Some 1,000 of these a year keep a small rotary table from lifting out of its iron housing when a 500 N cut, 97.5 mm above the face that the table's 100 mm rim rests on, pulls it upward or tips it. The part turns with the table, in a recess 46 mm wide and 5 mm deep in the housing's underside, and bears on the recess's floor round a 34 mm bore; nothing may stand below the underside. The table's journal fills that bore and ends 0.3 mm short of the floor, with three M4 threads 12.5 mm from the axis, and a spout of 14.5 mm diameter continues down through the part to carry coolant away; up-and-down play must be set to 0.01 mm.

Play of 0.01 mm is too fine to leave to the depths of three machined parts, so it is made adjustable. Three countersunk M4 screws pull the ring towards the journal, and three M4 jack screws between them push it away across the 0.3 mm gap.

The ring is 44 mm across, 1 mm clear of the recess all round. With its edge chamfered it bears between 34 and 43 mm, on 544 mm², so a side cut that tips the table, 500 × 97.5 / 50 = 975 N, makes only about 2 MPa on average. Free-cutting steel is enough for that at hand speed, and the ring is simply turned, drilled and tapped.

At 4.5 mm thick, it stays about 0.5 mm inside the underside. Cap screws with 4 mm heads would stand out, which is why the holes are countersunk to 9 mm. The 15 mm bore passes the spout with 0.25 mm all round, so coolant leaves below the bearing faces.

The model, in CadQuery:

```python
"""Retainer. Holds the table down; three screws pull it and three jack screws push it, which sets the end play.

Drawn upside down: z = 0 is the face that bears on the recess's floor, and the countersunk face, on top here, looks down in use.
"""

import cadquery as cq

EDGE = 0.5  # broken edges
CLEAR = {3: 3.4, 4: 4.5, 6: 6.6}
RETAINER_D = 44
RETAINER_T = 4.5
RETAINER_R = 12.5
RETAINER_BORE = 15
SINK_D = 9


retainer = (
    cq.Workplane("XY")
    .circle(RETAINER_D / 2)
    .extrude(RETAINER_T)
    .edges("%CIRCLE")
    .chamfer(EDGE)
    .faces(">Z")
    .workplane()
    .hole(RETAINER_BORE)
    .faces(">Z")
    .workplane()
    .polarArray(RETAINER_R, 0, 360, 3)
    .cskHole(CLEAR[4], SINK_D, 90)
    .faces(">Z")
    .workplane()
    .polarArray(RETAINER_R, 60, 360, 3)
    .hole(4)
)

result = retainer
```
